A belt tensioner on a paddy robot needs a fixed point on the track's side plate for its spring to push against. The spring's axis runs parallel to the plate, 8 mm off its face; the spring bears through a flat collar 14 mm across, and an M5 threaded rod on the same axis must pass freely through the fixed point to a nut, 8 mm across flats, that bears on the far side. The plate is 3 or 5 mm thick and has two 4.5 mm holes, 9 mm to either side of the axis. Expect up to 157 N along the axis, in mud and water. Nothing may stand more than 20 mm off the plate, since rice grows beside it, and 40 are needed a year.

The push acts 8 mm off the plate, so it tries to tip the piece as well as slide it. I make a plain block, 12 mm along the spring, 28 mm across it and 16 mm deep, milled from 6061 aluminium, tumbled and anodised against the wet.

Two M4 threads run right through its depth, at 9 mm to each side of the axis, and take screws from behind the plate. Tipping about the block's edge, 6 mm from the screws, pulls them with 157 × 8 / 6 = 209 N, about 105 N each, which is little for M4.

The rod's hole is 6.5 mm, so an M5 rod has 0.75 mm of room all round and doesn't rub if the spring sits slightly askew. It leaves 3.75 mm of metal to each thread. The flat faces around it are wide enough for both the 14 mm collar and the nut. The four corners along the depth have 1 mm chamfers.

The part in FreeCAD (millimetres):

```python
"""Tension anchor. The origin is the middle of the block: x runs along the spring's axis, and z square to the plate, whose face lies 8 mm from the origin."""

import FreeCAD as App
import Part
from FreeCAD import Vector

JACK_HOLE = 6.5
BLOCK_T = 16
ANCHOR_L, ANCHOR_H, ANCHOR_STEP = 12, 28, 9


def make_tension_anchor():
    anchor = Part.makeBox(ANCHOR_L, ANCHOR_H, BLOCK_T, Vector(-ANCHOR_L / 2, -ANCHOR_H / 2, -BLOCK_T / 2))
    # the four upright edges are the only ones centred at mid-height on a corner
    corners = [
        e for e in anchor.Edges
        if abs(abs(e.CenterOfMass.x) - ANCHOR_L / 2) < 1e-6 and abs(abs(e.CenterOfMass.y) - ANCHOR_H / 2) < 1e-6
    ]
    anchor = anchor.makeChamfer(1, corners)
    holes = [
        Part.makeCylinder(4 / 2, BLOCK_T + 2, Vector(0, y, -BLOCK_T / 2 - 1))  # tapped M4
        for y in (ANCHOR_STEP, -ANCHOR_STEP)
    ]
    holes.append(Part.makeCylinder(JACK_HOLE / 2, ANCHOR_L + 2, Vector(-ANCHOR_L / 2 - 1, 0, 0), Vector(1, 0, 0)))
    return anchor.cut(holes)


result = make_tension_anchor()
Part.show(result)
```
